- Carries one bayonet receptacle on a hire motor, facing along the motor. Each motor has two, for power and feedback.
- Datum: middle of the foot plane; x rearward, z outward.
- Below: a flat cover with an 18 mm window and four M2.5 threads on a 23 mm square, under a gasket. Screws are driven from outside.
- Receptacle: 28.6 mm square flange, four M2.5 screws on a 23 mm square, 20.6 mm body reaching 4.5 mm behind the flange. It needs a 1 mm gasket squeezed to 0.8 mm and an earthed shell.
- Inside: a plug pair about 7 × 8 × 25 mm, partly in the window, and an M3 earth screw.
- Room: x from -28 to 20, 34 mm wide, 36 mm high.
- A cable snag of 100 N, any direction, about 60 mm ahead of the datum.
- Splashes; 6,000 a year.

The snag and the earthed shell call for metal, and 6,000 a year pays for a die. One A380 casting serves both connectors.

The receptacle's flange settles the size: the box is 28.6 mm wide and 30.6 mm high, with the mouth centred at 15.9 mm. The die opens sideways, so the outside leans 1° from a parting line along the middle. Slides core the room from the foot and the mouth from the front.

The front overhangs the foot. To reach the four foot screws, a 6.4 mm channel runs down each side and each rear corner to a lug 2 mm thick. With the snag about 60 mm ahead of centre, a front screw sees roughly 145 N, so these lugs need a pull test.

Round the mouth a bare land, 23.4 mm across, stands 0.8 mm proud. The shell seats on it, which bonds the shell to the box and sets the gasket's squeeze. A boss hanging from the roof takes the M3 earth screw.

The model, in build123d:

```python
"""Connector box."""

import math
from build123d import *

STOCK = 0.5  # left on cast faces that are machined
DRAFT_OUT, DRAFT_IN = 1, 2.5
M25_CLEAR = 2.9
DRILL_POINT = 140
ROOT_R = 0.6  # in the inside corners of castings
BOX_W, BOX_H, BOX_R, FOOT_L, FOOT_R, LUG_T = 28.6, 30.6, 2.2, 29.2, 2.9, 2
BOX_FACE, NOSE_Z, BORE_Z = -23.7, 1.6, 15.9
BOX_CHAMFER = 2.5  # on the top edges between the channels
CHANNEL_W, CHANNEL_R, CHANNEL_FLARE, LUG_DRAFT = 6.4, 2.8, 2, 0.6
MARK_D, MARK_DEEP, MARKS = 4.5, 0.15, [(3.3, 23.8), (3.3, 7.4), (-19.2, 7.4)]  # left by the ejector pins
BOX_WALL, ROOM_W, ROOM_DRAFT, BOX_BORE, BOX_BORE_L = 2, 13.2, 1.6, 21.6, 7.2
FUNNEL_D = 18.6  # eases the bore into the passage, clear of the solder cups
LAND_D = 23.4  # a bare ring inside the gasket: it earths the shell and sets the squeeze
BOX_TAP_DEEP, BOX_DRILL_DEEP = 6.4, 7.2
EARTH_BOSS, EARTH_BOSS_D, EARTH_TAP_DEEP, EARTH_DRILL_DEEP = (-1, -6.5, 21.5), 6.2, 5.8, 6.6  # hangs from the roof, for the box's earth tag
GASKET_GAP = 0.8
SHELL_PITCH = 23
SHELL_HOLES = [(i * SHELL_PITCH / 2, j * SHELL_PITCH / 2) for i in (-1, 1) for j in (-1, 1)]
UP = (Align.CENTER, Align.CENTER, Align.MIN)
DOWN = (Align.CENTER, Align.CENTER, Align.MAX)


def tan(angle):
    return math.tan(math.radians(angle))


def turned(profile):
    """The body of revolution of (diameter, z) corners."""
    with BuildPart() as body:
        with BuildSketch(Plane.XZ):
            Polygon(*[(d / 2, z) for d, z in profile], align=None)
        revolve(axis=Axis.Z)
    return body.part


def drilled(d, depth):
    """A blind hole with the drill's point, from z = 0 downward."""
    return turned([(0, 0), (0, -depth - d / 2 / tan(DRILL_POINT / 2)), (d, -depth), (d, 0)])


def tapered(d, z0, z1, draft):
    """A cone that is d across at z0 and narrows toward z1."""
    return turned([(0, z0), (d, z0), (d - 2 * abs(z1 - z0) * tan(draft), z1), (0, z1)])


def box_foot():
    """Its ends and its top lean away from the parting line."""
    end, side = FOOT_L / 2, BOX_W / 2
    corner = end - side * tan(DRAFT_OUT)
    ridge, eaves = (LUG_T + (SHELL_PITCH / 2 - y) * tan(LUG_DRAFT) for y in (0, side))
    with BuildPart() as foot:
        with BuildSketch(Plane.XY.offset(-STOCK)) as plan:
            Polygon((end, 0), (corner, side), (-corner, side), (-end, 0), (-corner, -side), (corner, -side), align=None)
            fillet([v for v in plan.vertices() if abs(v.Y) > 1], FOOT_R)
        extrude(amount=ridge + STOCK)
        with BuildSketch(Plane.YZ):
            Polygon((side, eaves), (side, BOX_H), (-side, BOX_H), (-side, eaves), (0, ridge), align=None)
        extrude(amount=FOOT_L, both=True, mode=Mode.SUBTRACT)
    return foot.part


def box_skin():
    """The outside of a box, as cast: the die opens along y."""
    side, screw, face = BOX_W / 2, SHELL_PITCH / 2, BOX_FACE - STOCK
    inner, flare = screw - CHANNEL_W / 2, CHANNEL_W * tan(CHANNEL_FLARE)
    with BuildPart() as box:
        with BuildSketch(Plane.XZ) as profile:
            Polygon((face - 3, NOSE_Z), (-screw, NOSE_Z), (-screw, 0), (FOOT_L / 2, 0), (FOOT_L / 2, BOX_H), (face - 3, BOX_H), align=None)
        extrude(amount=side, taper=DRAFT_OUT)
        top = box.faces().sort_by(Axis.Z)[-1]
        under_nose = box.faces().sort_by(Axis.Y)[0].edges().filter_by(Axis.X).sort_by(Axis.Z)[1]
        fillet([top.edges().sort_by(Axis.Y)[0], top.edges().sort_by(Axis.X)[-1]], BOX_R)
        fillet(min(box.edges(), key=lambda e: (e.center() - under_nose.center()).length), BOX_R)
        mirror(about=Plane.XZ)
        split(bisect_by=Plane.YZ.offset(face))
        # a channel down each side and each rear corner reaches a screw
        with BuildSketch() as channels:
            for way in (-1, 1):
                ends = [(-screw - CHANNEL_W / 2, -flare), (-screw + CHANNEL_W / 2, flare)]
                Polygon(*[(x, way * inner) for x, _ in ends], *[(x + lean, way * (inner + CHANNEL_W)) for x, lean in ends[::-1]], align=None)
                Polygon((inner, way * inner), (FOOT_L, way * inner), (FOOT_L, way * (inner + CHANNEL_W)), (inner - flare, way * (inner + CHANNEL_W)), align=None)
            fillet([v for v in channels.vertices() if abs(v.Y) < screw and v.X < screw], CHANNEL_R)
        extrude(amount=BOX_H, mode=Mode.SUBTRACT)
        with BuildSketch(Plane.YZ):
            with Locations((side, BOX_H - side * tan(DRAFT_OUT)), (-side, BOX_H - side * tan(DRAFT_OUT))):
                RegularPolygon(BOX_CHAMFER, 4)
        extrude(amount=screw, both=True, mode=Mode.SUBTRACT)
        add(box_foot())
        with Locations(*[Pos(x, -side, z) * Rot(90, 0, 0) for x, z in MARKS]):
            Cylinder(MARK_D / 2, MARK_DEEP, align=DOWN, mode=Mode.SUBTRACT)
    return box.part


def box_room():
    """The room for leads and plugs, cored from the foot."""
    with BuildPart() as room:
        for z in (-STOCK, BOX_H - BOX_WALL):
            less = 2 * z * tan(ROOM_DRAFT)
            with BuildSketch(Plane.XY.offset(z)) as cross:
                Rectangle(FOOT_L - 2 * BOX_WALL - less, ROOM_W - less)
                Rectangle(ROOM_W - less, BOX_W - 2 * BOX_WALL - less)
                fillet(cross.vertices(), 2.5)
        loft(ruled=True)
        fillet(room.faces().sort_by(Axis.Z)[-1].edges(), 1)
        x, y, face = EARTH_BOSS
        with Locations((x, y, 0)):
            add(tapered(EARTH_BOSS_D, face - STOCK, BOX_H, -DRAFT_IN), mode=Mode.SUBTRACT)
        fillet([e for e in room.edges().group_by(Axis.Z)[-1] if e.is_closed], ROOT_R)
    return room.part


BOX_FRONT = Plane((BOX_FACE, 0, BORE_Z), x_dir=(0, -1, 0), z_dir=(-1, 0, 0))  # the receptacle's seat, z outward


def box_mouth():
    """The bore for the receptacle and its passage to the room, cored from the front."""
    with BuildPart() as mouth:
        with Locations(BOX_FRONT.location):
            add(tapered(BOX_BORE, GASKET_GAP + STOCK, -BOX_BORE_L, DRAFT_IN))
            add(tapered(FUNNEL_D, -BOX_BORE_L, -BOX_BORE_L - (FUNNEL_D - ROOM_W) / 2 - 1, 45))
        with BuildSketch(BOX_FRONT.offset(-BOX_BORE_L)):
            SlotOverall(BOX_BORE - 2, ROOM_W - 0.4, rotation=90)
        extrude(amount=BOX_FACE + BOX_BORE_L + SHELL_PITCH / 2 - 2, taper=DRAFT_IN)
    return mouth.part


def box_land():
    """As cast, round the mouth."""
    return BOX_FRONT.location * tapered(LAND_D + 2 * STOCK, STOCK, STOCK + GASKET_GAP, 2 * DRAFT_IN)


def box_casting():
    with BuildPart() as box:
        add(box_skin())
        add(box_land())
        add(box_room(), mode=Mode.SUBTRACT)
        add(box_mouth(), mode=Mode.SUBTRACT)
    return box.part


with BuildPart() as box:
    add(box_casting())
    split(bisect_by=Plane.XY)
    with Locations(BOX_FRONT.location):
        add(turned([(BOX_W * 2, 0), (LAND_D, 0), (LAND_D, GASKET_GAP), (0, GASKET_GAP), (0, 2), (BOX_W * 2, 2)]), mode=Mode.SUBTRACT)
    with Locations(Pos(*EARTH_BOSS) * Rot(180, 0, 0)):
        Cylinder(EARTH_BOSS_D / 2 + STOCK, 2 * STOCK, align=UP, mode=Mode.SUBTRACT)  # spot face
        add(drilled(2.5, EARTH_DRILL_DEEP), mode=Mode.SUBTRACT)
        Cylinder(3 / 2, EARTH_TAP_DEEP, align=DOWN, mode=Mode.SUBTRACT)  # M3
    with Locations(*SHELL_HOLES):
        Cylinder(M25_CLEAR / 2, LUG_T + 1, align=UP, mode=Mode.SUBTRACT)
    with Locations(BOX_FRONT.location):
        with Locations(*SHELL_HOLES):
            add(drilled(2.05, BOX_DRILL_DEEP), mode=Mode.SUBTRACT)
            Cylinder(2.5 / 2, BOX_TAP_DEEP, align=DOWN, mode=Mode.SUBTRACT)  # M2.5

result = box.part
```
